- Two 6205 bearings sit in one 52 mm bore of an upright spindle housing. This part keeps their outer rings apart.
- The inner rings are held 18 mm apart by a sleeve of 32 mm outside diameter, which turns with the shaft.
- Below the lower bearing the housing has a lip with a 46 mm bore; above the upper one is a circlip.
- The spindle's weight, about 60 N, passes from the upper outer ring through this part to the lower one.
- It goes in by hand after the lower bearing. 80 a year, in a dry hall.

The inner sleeve fixes the length: 18 mm here too, with square faces, or the two bearings would be forced against each other. The outside is 51.8, so the ring drops into the 52 mm bore by hand and still stays centred.

The bore is what I can choose. I make it 46, the same as the housing's lip, so both bearings are supported over the same width of outer ring. That leaves a 2.9 mm wall, stiff enough to turn true, and 7 mm all round to the rotating sleeve. The 60 N on about 445 mm² is nothing.

It is turned from C45 bar and parted off, with the edges broken 0.3 mm so that no burr holds a bearing off its face.

The model, in FreeCAD:

```python
"""Outer spacer."""

import FreeCAD as App
import Part
from FreeCAD import Vector

MAIN_D = 52
HOUSING_LIP = 46
SPACER_L = 18


def disc(diameter, low, high):
    return Part.makeCylinder(diameter / 2, high - low, Vector(0, 0, low))


def ring(bore, diameter, low, high, edge=0.3):
    part = disc(diameter, low, high).cut(disc(bore, low, high))
    if edge:
        circles = [e for e in part.Edges if isinstance(e.Curve, Part.Circle)]
        part = part.makeChamfer(edge, circles)
    return part


OUTER_SPACER = (HOUSING_LIP, MAIN_D - 0.2)

result = ring(*OUTER_SPACER, 0, SPACER_L)
Part.show(result)
```
